- Holds the plastic guide that keeps a long drill rod in line, at mid-length and at the front of the feed.
- Rod axis: 145 mm above the foot.
- Guide: a sleeve of 70 mm nominal diameter with a 40 mm grip and 0.3 mm of end play, an 80 mm head behind and a 78 mm retaining ring in front.
- One position stands on a flat steel plate. At the other, its front face lies against an upright plate that reaches 80 mm above the foot and narrows from about 220 to 140 mm.
- Side load: 10 kN at the rod when the bit starts on slanting rock.
- The guide wears and is changed often; this part stays.
- Vibration, water and grit; 72 a year.

The guide's grip fixes the thickness, so I flame-cut the part from 40 mm S355 plate and bore it 70 mm through. Rolled plate can come over 1 mm too thick, and the ring would then miss its groove, so the front face is milled down to leave 40 mm over a 90 mm circle round the bore. Head and retaining ring then bear on its two faces, and a worn guide pushes out backwards once the ring is off.

The foot is 140 mm wide. It can be welded down onto a flat plate, or by its front face to the upright plate, so one shape serves both places. Above the foot it narrows to 110 mm and then widens into a rounded head round the bore, with 35 mm of steel over the top.

Strength isn't critical. The side load bends the foot with 10 kN × 145 mm, which gives 11 MPa across the 140 mm width.

The model, in build123d:

```python
"""Centralizer. x runs forward along the rod and z up; the foot is at z = 235, and the rod's axis at z = 380."""

import math
from build123d import *

X = Vector(1, 0, 0)
ROD_Z = 380
SLED_Z = 210
SLED_T = 25
CENTRALIZER_T = 40


def profile(*corners):
    """A face through corners (x, y) and round arcs (x, y, r) about their centres; a negative r is a hollow."""
    if sum(a[0] * b[1] - a[1] * b[0] for a, b in zip(corners, corners[1:] + corners[:1])) < 0:
        corners = corners[::-1]
    circles = [(Vector(c[0], c[1]), c[2] if len(c) > 2 else 0) for c in corners]
    lines, edges = [], []
    for (a, r), (b, s) in zip(circles, circles[1:] + circles[:1]):
        along, lean = (b - a).normalized(), (r - s) / (b - a).length
        out = along * lean + Vector(along.Y, -along.X) * math.sqrt(1 - lean ** 2)
        lines.append((a + out * r, b + out * s))
    for (a, b), (c, _) in zip(lines, lines[1:] + lines[:1]):
        edges.append(Edge.make_line(a, b))
        if (c - b).length > 1e-6:
            edges.append(Edge.make_tangent_arc(b, b - a, c))
    return Face(Wire(edges))


def symmetric(*half):
    """Corners mirrored about the second axis."""
    return (*half, *((-c[0], *c[1:]) for c in reversed(half) if c[0]))


def spot(axis, level, point=(0, 0)):
    """The point at a level along a main axis, from its two other coordinates."""
    u, v = point[:2]
    return Vector(level, u, v) if axis.X else Vector(u, level, v) if axis.Y else Vector(u, v, level)


def prism(axis, size, *corners, mode=Mode.ADD):
    """Extrudes a profile along a main axis; size is (from, to), or a thickness about zero."""
    start, end = size if isinstance(size, tuple) else (-size / 2, size / 2)
    plane = Plane.YZ if axis.X else Plane.XZ if axis.Y else Plane.XY
    extrude(Pos(axis * start) * (plane * profile(*corners)), end - start, dir=axis, mode=mode)


def disc(axis, size, d, *points, mode=Mode.ADD):
    start, end = size if isinstance(size, tuple) else (-size / 2, size / 2)
    with Locations(*[Plane(spot(axis, (start + end) / 2, p), z_dir=axis) for p in points or [(0, 0)]]):
        Cylinder(d / 2, end - start, mode=mode)


def holes(axis, d, *points):
    disc(axis, 16000, d, *points, mode=Mode.SUBTRACT)


with BuildPart() as p:
    prism(X, CENTRALIZER_T, *symmetric((70, SLED_Z + SLED_T), (55, 320), (85, ROD_Z, 28), (35, ROD_Z + 35, 35)))
    holes(X, 70, (0, ROD_Z))

result = p.part
```
